A shuttle's telescopic arm hangs on this part, which is fixed to a wall.

Coordinates in mm: along from the arm's middle, height above the rails.

- Wall: 5.5 holes at (0, 305), (±110, 305), (±345, 305), (±355, 190); 4 mm dowels at (±360, 270).
- Slide block: M3 in fours, 20 x 25, about ±60 and ±262 at 215; dowels (±230, 203).
- Rack: M4 at 0, ±158, ±316, height 283.3; dowels at ±237.
- Stops: M5 at -326 and -339, height 239; 326 and 339, height 254.
- Cable socket: 15 mm nose at (47, 270), M3 at 13 either side. 12 mm switch at (-66, 254).
- The moving plate is 22 off the wall; the slide takes 16.
- Loads along the arm: 200 N at the rack, 400 N at a stop.
- Room: heights 179 to 325; sensors on the wall lie right below.
- 600 a year.

Between wall and slide 6 mm remain, so this is a flat 6 mm plate of 6061-T6, 754 x 134 mm. A laser cuts the outline and windows, a router makes the dowel holes and edges, and a jig guides countersinks and threads.

The back must lie flat on the wall. All screws that hold block, rack, stops and socket are therefore countersunk from behind; the largest, M5, sink 2.9 mm deep. The wall's own seven screws come from the far side into M5 threads through the full 6 mm.

Dowels, not screws, set the heights of slide and rack, because screw play would move the gear meshes. The slide block's pair stands in one reamed hole and one slot, 6 mm long, which holds the height and forgives the pins' distance.

A 15.5 mm hole takes the socket's nose, and a 14 mm hole lets the switch see the moving stage. Two windows and four notches in the upper edge lie between the fastenings.

The part in CadQuery (millimetres):

```python
"""Fixed plate. x runs along the arm, y is the height above the rails, and z = 0 lies on the wall."""

import cadquery as cq

BOTH = (-1, 1)
FIT = 0.02  # play of a dowel across its slot, added to the slot
CLEAR = {3: 3.4, 4: 4.5, 5: 5.5, 6: 6.6, 8: 9.0}
SINK = {3: 6.72, 4: 8.96, 5: 11.2, 8: 17.92}
DOWEL_D = 4
DOWEL_SLOT_W, DOWEL_SLOT_L = DOWEL_D + FIT, 6  # the second pin of a pair stands in a slot: it holds across, and is free by 1 either way along
HEIGHT = 330
WINDOW_R = 8
ARM_L, TRAVEL = 754, 365  # to the buffers, where 12 of each rack are left
OUTER_T = 3
FIXED_T = 6
FIXED_Z = (180, 314)
FIXED_SCREWS = [(0, 305), *((s * x, z) for s in BOTH for x, z in ((110, 305), (345, 305), (355, 190)))]  # clear of what stands behind the wall
FIXED_DOWELS, RACK_DOWEL_X = [(s * 360, 270) for s in BOTH], (-237, 237)  # they set the depth of the pinions' mesh
BLOCK_HOLES = (20, 25)
BLOCK_SCREW_X = (-262, -60, 60, 262)
INNER_RAIL_Z = 215
BLOCK_DOWEL_X = (-230, 230)
BLOCK_DOWEL_OFF = 12
ARM_MODULE = 1.5
IDLER_TEETH = 18
IDLER_R = ARM_MODULE * IDLER_TEETH / 2
RACK_H = 12
RACK_HOLE = 4.3
RACK_LINE = RACK_H - ARM_MODULE  # pitch line, from the back
RACK_SCREW_X = (-316, -158, 0, 158, 316)
IDLER_Z = HEIGHT - OUTER_T - RACK_LINE - IDLER_R
FIXED_RACK_Z = IDLER_Z - IDLER_R - RACK_LINE
STOP_HOLES = (14, 27)
BUFFER_L = 13
STOP_Z, DOG_X = {-1: 239, 1: 254}, 66  # each way has its own height, so that the other way's dog passes
STOP_X = TRAVEL - DOG_X + BUFFER_L
ANCHOR_AT = (47, 270)
ANCHOR_PITCH = 26
ANCHOR_HOLE = 15.5

UNDERSIDE = cq.Workplane(cq.Plane(origin=(0, 0, 0), xDir=(-1, 0, 0), normal=(0, 0, -1)))
TOP = cq.Workplane("XY", origin=(0, 0, FIXED_T))


def grid(spans, centre=(0, 0)):
    return [(centre[0] + i * spans[0] / 2, centre[1] + j * spans[1] / 2) for i in BOTH for j in BOTH]


def window(x0, x1, y0, y1, radius=WINDOW_R):
    """The cutter of an opening with round corners."""
    return (
        cq.Workplane("XY")
        .moveTo((x0 + x1) / 2, (y0 + y1) / 2)
        .rect(abs(x1 - x0), abs(y1 - y0))
        .extrude(FIXED_T)
        .edges("|Z")
        .fillet(radius)
    )


def block_holes(z):
    return [p for x in BLOCK_SCREW_X for p in grid(BLOCK_HOLES, (x, z))]


STOP_SCREWS = [(s * (STOP_X + x), z) for s, z in STOP_Z.items() for x in STOP_HOLES]
ANCHOR_SCREWS = [(ANCHOR_AT[0] + s * ANCHOR_PITCH / 2, ANCHOR_AT[1]) for s in BOTH]
FIXED_RACK_DOWELS = [(x, FIXED_RACK_Z + RACK_HOLE) for x in RACK_DOWEL_X]
INNER_BLOCK_DOWELS = [(x, INNER_RAIL_Z - BLOCK_DOWEL_OFF) for x in BLOCK_DOWEL_X]

plate = (
    cq.Workplane("XY")
    .moveTo(0, sum(FIXED_Z) / 2)
    .rect(ARM_L, FIXED_Z[1] - FIXED_Z[0])
    .extrude(FIXED_T)
    .edges("|Z")
    .fillet(3)
)
for s in BOTH:
    plate = (
        plate.cut(window(s * 90, s * 295, 236, 272))
        .cut(window(s * 15, s * 95, 294, HEIGHT, 5))
        .cut(window(s * 125, s * 330, 294, HEIGHT, 5))
    )

# Clearance holes, countersunk from the underside, where x runs the other way
plate = (
    plate.copyWorkplane(UNDERSIDE)
    .pushPoints(block_holes(INNER_RAIL_Z) + [(-x, z) for x, z in ANCHOR_SCREWS])
    .cskHole(CLEAR[3], SINK[3], 90)
    .pushPoints([(x, FIXED_RACK_Z + RACK_HOLE) for x in RACK_SCREW_X])
    .cskHole(CLEAR[4], SINK[4], 90)
    .pushPoints([(-x, z) for x, z in STOP_SCREWS])
    .cskHole(CLEAR[5], SINK[5], 90)
)

plate = (
    plate.copyWorkplane(TOP)
    .pushPoints(FIXED_SCREWS)
    .hole(5)
    .pushPoints(FIXED_DOWELS + FIXED_RACK_DOWELS + INNER_BLOCK_DOWELS[:1])
    .hole(DOWEL_D)
    .pushPoints(INNER_BLOCK_DOWELS[1:])
    .slot2D(DOWEL_SLOT_L, DOWEL_SLOT_W)
    .cutThruAll()
    .pushPoints([ANCHOR_AT])
    .hole(ANCHOR_HOLE)
    .pushPoints([(-DOG_X, STOP_Z[1])])  # the home switch sees a dog's edge here when the arms are centred
    .hole(14)
)

result = plate
```
